This handwheel sets a DN40 valve with up to 13 N m and must also bear 200 N at its edge; 3,000 are needed a year, and the hub may reach about 140 °C. From the spindle's shoulder as datum, a 14 mm square, its corners turned to 17.9 mm diameter, rises 17.8 mm, and a screw with a 20 mm head, 6 mm high, clamps the hub at +18 under a soft plug that needs a 24 mm hole. A fixed dial, reaching 25.3 mm radius with a 30.6 mm bore, lies from +23.5 to +26.5 on a fixed sleeve of 32.7 mm bore; a counting star of 13 mm radius and 6.1 mm bore turns beside it at 34.5 mm radius, pressed up by a 7 mm long spring that stands on the pan, and both must be read from above, at 19 and 42.5 mm radius. A pan closes the underside with three 2.9 mm tapping screws at +16.5, one on the star's axis and two at 29 mm radius, 144 degrees to either side.

The wheel is also the counter's housing, so it is a shell open below, moulded in PA6-GF30 with about 1 degree of draft. Five arms reach 72.5 mm, where 13 N m takes 180 N at one tip.

- **Hub.** The square hole is 14.04 mm at its top and widens downward for draft. It is 18 mm deep against a 17.8 mm square, so the screw clamps the hub and not the spindle's end. The hole's corner radii are 1.5 mm at the top, which clears the spindle's edges by 0.02 mm; 2 mm radii would overlap them by 0.06 mm, even with the spindle's corners turned.
- **Counter.** Three posts take the pan's screws, and the first is also the star's pivot. Shoulders under the roof keep dial and star down. Two windows, 6 by 7 mm, show them.
- **Roof.** Walls are 3 mm. The dial leaves no room for ribs, so the roof is 4.5 mm thick out to 24 mm radius, and the windows have 2 mm corner radii. With 200 N at an arm, the estimate beside the window is 91 MPa against 110 MPa allowed at room temperature, still to be tested. At the hub's 140 °C this nylon breaks at about 70 MPa, so a roof as hot as that would bear only some 150 N. Before it is made, the crown must rise by 1.5 mm, which makes this roof 6 mm thick and the stress about 51 MPa, and the test must be done hot; the model still has the 4.5 mm roof.

The hub's heat is above the 130 °C that this nylon bears lastingly, so ageing needs a test too.

CAD program (FreeCAD, mm):

```python
"""Handwheel."""

import math

import FreeCAD as App
import Part
from FreeCAD import Vector

NECK_Z = 87
BONNET_TOP = 87
THRUST_Z = 64
GLAND_FLANGE_T = 2.5
STEM_COLLAR_Z = 37
STEM_COLLAR_H = 5
WASHER_T = 1.5
STEM_Z = NECK_Z + THRUST_Z - GLAND_FLANGE_T - WASHER_T - STEM_COLLAR_H - STEM_COLLAR_Z
SQUARE = 14
SQUARE_Z = 89
TUBE_TOP = 43.5
BASE_Z = NECK_Z + BONNET_TOP
ARMS = 5
TIP_R = 72.5
TIP_W = 28
VALLEY_R = 37.5
VALLEY_W = 7.5
WHEEL_H = 32
TIP_H = 27.5
CROWN_R = 33
WHEEL_Z = STEM_Z + SQUARE_Z
SHELL = 3
HUB_H = 18
RECESS_BORE = 24
RECESS_DRAFT = 0.01
ROOF_T, ROOF_R, HUB_FILLET = 4.5, 24, 0.7  # the roof is thicker round the hub, where the arms bend it and the dial leaves no room for ribs
DIAL_BORE = 30.6
DIAL_T = 3
STAR_X = 34.5
PIVOT_D = 5.8
WINDOWS, WINDOW_W, WINDOW_ROUND = (19, STAR_X + 8), 7, 2  # tenths and whole turns
DIAL_Z = BASE_Z + TUBE_TOP
SPRING_L = 7
POST_R, POST_Z = 29, DIAL_Z - WHEEL_Z - SPRING_L
POSTS = [(STAR_X, 0), *[(POST_R * math.cos(math.radians(a)), POST_R * math.sin(math.radians(a))) for a in (144, -144)]]


def turned(profile):
    """A (radius, height) outline revolved about Z."""
    points = [Vector(r, 0, z) for r, z in profile]
    face = Part.Face(Part.makePolygon(points + points[:1]))
    return face.revolve(Vector(0, 0, 0), Vector(0, 0, 1), 360)


def tube(outer, low, high, inner=0):
    return turned([(inner / 2, low), (outer / 2, low), (outer / 2, high), (inner / 2, high)])


def rounded(width, height, radius, z):
    x, y = width / 2 - radius, height / 2 - radius
    centers = [Vector(x, y, z), Vector(-x, y, z), Vector(-x, -y, z), Vector(x, -y, z)]
    arcs = [Part.makeCircle(radius, c, Vector(0, 0, 1), 90 * i, 90 * (i + 1)) for i, c in enumerate(centers)]
    edges = []
    for arc, following in zip(arcs, arcs[1:] + arcs[:1]):
        edges += [arc, Part.makeLine(arc.Vertexes[-1].Point, following.Vertexes[0].Point)]
    return Part.Wire(edges)


def flared(width, height, radius, start, end, angle):
    """A rounded rectangle at height start, widening by the draft angle up or down to end."""
    grow = abs(end - start) * math.tan(math.radians(angle))
    wide = rounded(width + 2 * grow, height + 2 * grow, radius + grow, end)
    return Part.makeLoft([rounded(width, height, radius, start), wide], True, True)


def round_foot(shape, radius):
    """Fillet all the edges of the lowest face."""
    foot = min(shape.Faces, key=lambda f: f.CenterOfMass.z)
    return shape.makeFillet(radius, foot.Edges)


def upright(edge):
    return edge.BoundBox.ZLength > TIP_H / 2


def from_axis(point):
    return math.hypot(point.x, point.y)


def turn(x, y, angle):
    c, s = math.cos(math.radians(angle)), math.sin(math.radians(angle))
    return Vector(x * c - y * s, x * s + y * c, 0)


STAR_CORNERS = [turn(r, side * w / 2, (arm + step) * 360 / ARMS) for arm in range(ARMS)
                for r, w, step in ((TIP_R, TIP_W, 0), (VALLEY_R, VALLEY_W, 0.5)) for side in (-1, 1)]


def star(inset, z):
    """The star's corners at height z, with every side moved inward by inset."""
    corners = []
    for i, corner in enumerate(STAR_CORNERS):
        a = (corner - STAR_CORNERS[i - 1]).normalize()
        b = (STAR_CORNERS[(i + 1) % len(STAR_CORNERS)] - corner).normalize()
        corners.append(corner + (b - a) * (inset / a.cross(b).z) + Vector(0, 0, z))
    return corners


def wheel_form(inset):
    """The five-armed form, or the room inside it, drafted toward its crowned top."""
    height = WHEEL_H + 1
    foot = star(inset, 0)
    top = star(inset + height * math.tan(math.radians(1)), height)
    sides = zip(foot, foot[1:] + foot[:1], top[1:] + top[:1], top)
    faces = [Part.Face(Part.makePolygon([*outline, outline[0]])) for outline in (foot, top, *sides)]
    shell = Part.makeShell(faces)
    if shell.Volume < 0:
        shell.reverse()
    form = Part.makeSolid(shell)

    middle = (TIP_R + VALLEY_R) / 2
    form = form.makeFillet(3.5 - inset / 2, [e for e in form.Edges if upright(e) and from_axis(e.CenterOfMass) > middle])
    form = form.makeFillet(1 + inset, [e for e in form.Edges if upright(e) and from_axis(e.CenterOfMass) < middle])
    form = form.common(turned([(0, -1), (TIP_R + 8, -1), (TIP_R + 8, TIP_H - 1 - inset), (CROWN_R, WHEEL_H - inset), (0, WHEEL_H - inset)]))
    rim = [e for e in form.Edges if all(v.Z > 15 and from_axis(v.Point) > CROWN_R + 0.5 for v in e.Vertexes)]
    return form.makeFillet(1.5, rim)


roof = WHEEL_H - SHELL
wheel = round_foot(wheel_form(0), 1).cut(wheel_form(SHELL))
wheel = wheel.fuse(turned([(0, WHEEL_H - ROOF_T), (ROOF_R, WHEEL_H - ROOF_T), (CROWN_R, roof), (0, roof)]))
hub = turned([(0, HUB_H - SHELL), (RECESS_BORE / 2 + 2.3, HUB_H - SHELL), (RECESS_BORE / 2 + 2.6, roof), (0, roof)])
wheel = wheel.fuse(round_foot(hub, 1.5))
wheel = wheel.fuse(flared(SQUARE + 8, SQUARE + 8, 7, 0, HUB_H - SHELL, 1))
wheel = wheel.cut(flared(SQUARE + 0.04, SQUARE + 0.04, 1.5, HUB_H, 0, 0.55))  # clears the spindle's turned corners

# screw posts; the first is the turns wheel's pivot
post = turned([(0, 0), (PIVOT_D / 2 - 0.5, 0), (PIVOT_D / 2 - 0.08, 0.7), (PIVOT_D / 2 + 0.04, roof - POST_Z), (0, roof - POST_Z)])
for x, y in POSTS:
    wheel = wheel.fuse(post.translated(Vector(x, y, POST_Z)))

keeper = DIAL_Z + DIAL_T - WHEEL_Z  # shoulders: one keeps the dial down, the spring presses the turns wheel on the other
wheel = wheel.fuse(tube(DIAL_BORE + 1.4, keeper + 0.8, roof, RECESS_BORE))
wheel = wheel.fuse(tube(PIVOT_D + 2, keeper, roof).translated(Vector(STAR_X, 0, 0)))
hub_root = [
    e for e in wheel.Edges
    if all(abs(v.Z - keeper - 0.8) < 0.01 and from_axis(v.Point) < DIAL_BORE / 2 for v in e.Vertexes)
]
wheel = wheel.makeFillet(HUB_FILLET, hub_root)

screw_hole = turned([(0, 0), (1.16, 0), (1.02, roof - POST_Z), (0, roof - POST_Z)])
for x, y in POSTS:
    wheel = wheel.cut(screw_hole.translated(Vector(x, y, POST_Z)))

# the screw's recess and the two windows
wheel = wheel.cut(turned([(0, HUB_H), (RECESS_BORE / 2 - RECESS_DRAFT * (WHEEL_H - HUB_H), HUB_H), (RECESS_BORE / 2 + RECESS_DRAFT, WHEEL_H + 1), (0, WHEEL_H + 1)]))
window = flared(WINDOW_W - 1, WINDOW_W, WINDOW_ROUND, WHEEL_H - 6, WHEEL_H + 1, 3)
for x in WINDOWS:
    wheel = wheel.cut(window.translated(Vector(x, 0, 0)))

result = wheel
Part.show(result)
```
